Inner side wall of a pallet truck's hollow fork. Datum: heel x = 0, tip x = −1,150, floor z = 0, forks lowered.

- The fork's top plate lies on it at z = 79. A bulkhead closes the heel, and a plate from z = 38 to 79 closes the tip.
- A roller arm swings on a 20 mm pin at x = −618, z = 31. The pin is held in the opposite wall and slides into this one.
- This wall's half of the pivot force is 14 kN, mostly along the fork.
- Load beyond the pivot bends this wall with 423 N m there.
- It must stay at least 10 mm above the floor and slip into pallets without catching.
- Dry indoor floors.
- 600 a year.

A long flat wall with one precise hole suits laser-cut S355 plate, welded into the fork. The 20 mm hole is reamed afterwards, in the finished fork, with a lead-in at each mouth.

For most of its length the wall runs from z = 27 to 79. That is too shallow around a pivot at 31, so a lug drops to z = 15 and leaves 6 mm of steel under the hole. Its slopes are blended with 40 mm radii, so it slides over an edge instead of catching.

At 12 mm thick, the pin bears with 14,000 / (20 × 12) = 58 MPa. The bending gives about 100 MPa at the hole, even if the top plate is ignored.

Over the last 230 mm the lower edge rises to z = 38. This slimmer tip finds the pallet opening more easily and meets the tip plate's lower edge.

The part in CadQuery (millimetres):

```python
"""Inner fork side."""

import cadquery as cq

THICK = 12
LEAD = 0.5  # lead-in chamfer
FORK_L = 1150
FORK_TOP = 85
FORK_TOP_T = 6
FORK_BOTTOM = 27
FORK_UNDER = FORK_TOP - FORK_TOP_T
TIP_BOTTOM, TIP_TAPER, LUG_HALVES, LUG_BOTTOM = 38, 230, (85, 40), 15
ARM_PIVOT = (-618, 31)
BIG_PIN = 20

x, (wide, narrow) = ARM_PIVOT[0], LUG_HALVES
side = (
    cq.Workplane("XZ")
    .polyline([
        (0, FORK_UNDER), (-FORK_L, FORK_UNDER), (-FORK_L, TIP_BOTTOM), (TIP_TAPER - FORK_L, FORK_BOTTOM),
        (x - wide, FORK_BOTTOM), (x - narrow, LUG_BOTTOM),
        (x + narrow, LUG_BOTTOM), (x + wide, FORK_BOTTOM), (0, FORK_BOTTOM),
    ])
    .close()
    .extrude(THICK / 2, both=True)
    .edges("|Y")
    .filter(lambda e: abs(e.Center().x - x) < wide + 1)
    .fillet(40)
)

# A through fit with a lead-in at both mouths.
side = (
    side.faces("<Y")
    .workplane(origin=(x, 0, ARM_PIVOT[1]))
    .hole(BIG_PIN)
    .edges(cq.selectors.RadiusNthSelector(0))
    .chamfer(LEAD)
)

result = side
```
